On a short circuit, this piece must pull a breaker's latch plate open. Datum: the plate's pivot; X back, Y up, mm.

- The latch plate is steel, 10 wide from X 12 to 35.6. Its lower face is at Y −0.6, and it swings down 4°.
- A current-carrying bimetal strip, 6 wide and 1 thick, runs below it with its underside at Y −5.4. The strip is the only support, and must stay free to bend along its length.
- The plate resists with 11 N mm from its spring and up to 17 N mm of latch friction.
- It must open at a current between 300 and 600 A, and ignore 35 A, all rms at 60 Hz.
- 450,000 a year are needed.

The strip already carries the fault current, so a steel channel round it makes a one-turn magnet. It is stamped from 1.5 mm soft steel, 23.6 mm long to match the wide part of the plate, and nickel plated. Its legs are 7 mm apart inside and clear the strip by 0.5 mm a side.

The pole faces slope 4°, so the plate meets them along their whole length at the end of its swing. The gap is then x·tan 4°, and the moment is μ₀ I² × 1.5 mm × ln(35.6/12) / (4 tan² 4°). That gives 13 N mm at 350 A and 29 N mm at 530 A. In steady current the threshold therefore lies just below 350 A without friction and near 530 A with all of it. At 60 Hz the moment peaks at twice its mean, so the plate can start to move at 1/√2 of the steady threshold: about 230 A rms without friction and 370 A with all of it. The threshold has to be tested, and above all whether a peak lasts long enough to open the latch below 300 A.

The yoke is welded on a single dimple, 3.2 mm across and 0.3 mm high. The rest of it stands clear, and the strip can bend.

The model, in build123d:

```python
"""Magnet yoke. The latch plate is the armature here, and its pivot lies at X 8, Y 34."""

from math import radians, tan
from build123d import *

ARMATURE_AT, ARMATURE_T = (8, 34), 1.2
ARMATURE_FACE = ARMATURE_AT[1] + ARMATURE_T / 2
ARMATURE_SIDE = 5
ARMATURE_SWING = 4
BIMETAL_Y = 28.6
YOKE_T, YOKE_R, YOKE_FROM, YOKE_TO = 1.5, 0.8, 20, 43.6
WELD_X, WELD_D, WELD_H = (YOKE_FROM + YOKE_TO) / 2, 3.2, 0.3  # the yoke stands off on a dimple, so the bimetal bends freely
YOKE_Y = BIMETAL_Y - WELD_H - YOKE_T


def outline(points, r=0.6):
    """A polygon with round corners; a third number is that corner's own radius."""
    with BuildSketch(mode=Mode.PRIVATE) as sketch:
        with BuildLine():
            FilletPolyline(*[p[:2] for p in points], radius=[p[2] if len(p) > 2 else r for p in points], close=True)
        make_face()
    return sketch.face()


def band(path, t, r):
    """The edge of a strip of thickness t that is bent along path with inner radius r."""
    with BuildSketch(mode=Mode.PRIVATE) as sketch:
        with BuildLine():
            FilletPolyline(*path, radius=r + t / 2)
        trace(line_width=t)
    return sketch.face()


def channel(width, height, t, r, length):
    """A U along X from 0: its web's outer face is at Y = 0, and its legs rise to height."""
    side = (width - t) / 2
    section = band([(-side, height), (-side, t / 2), (side, t / 2), (side, height)], t, r)
    return Solid.extrude(Plane.ZY.location * section, (length, 0, 0))


def yoke_leg():
    """Its pole face slopes, to meet the armature all along at the end of the swing."""
    poles = [(x, ARMATURE_FACE - ARMATURE_T - (x - ARMATURE_AT[0]) * tan(radians(ARMATURE_SWING))) for x in (YOKE_FROM, YOKE_TO)]
    root = YOKE_Y + YOKE_T + YOKE_R
    return outline([(YOKE_FROM, root, 0), *poles, (YOKE_TO, root, 0)], 0.4)


def along(at, way):
    """Stands a round piece at a point of the XY plane, with its axis in that plane."""
    return Plane(Vector(at), x_dir=(0, 0, 1), z_dir=Vector(way)).location


dimple = {"bottom_radius": WELD_D / 2 + WELD_H, "top_radius": WELD_D / 2, "height": WELD_H, "align": (Align.CENTER, Align.CENTER, Align.MIN)}
with BuildPart() as yoke:
    add(Pos(YOKE_FROM, YOKE_Y) * channel(2 * ARMATURE_SIDE, YOKE_T + YOKE_R + 0.5, YOKE_T, YOKE_R, YOKE_TO - YOKE_FROM))
    for z in (-ARMATURE_SIDE, ARMATURE_SIDE - YOKE_T):
        extrude(Pos(Z=z) * yoke_leg(), YOKE_T, dir=(0, 0, 1))
    for y, mode in ((YOKE_Y + YOKE_T, Mode.ADD), (YOKE_Y, Mode.SUBTRACT)):
        with Locations(along((WELD_X, y), (0, 1))):
            Cone(**dimple, mode=mode)

result = yoke.part
```
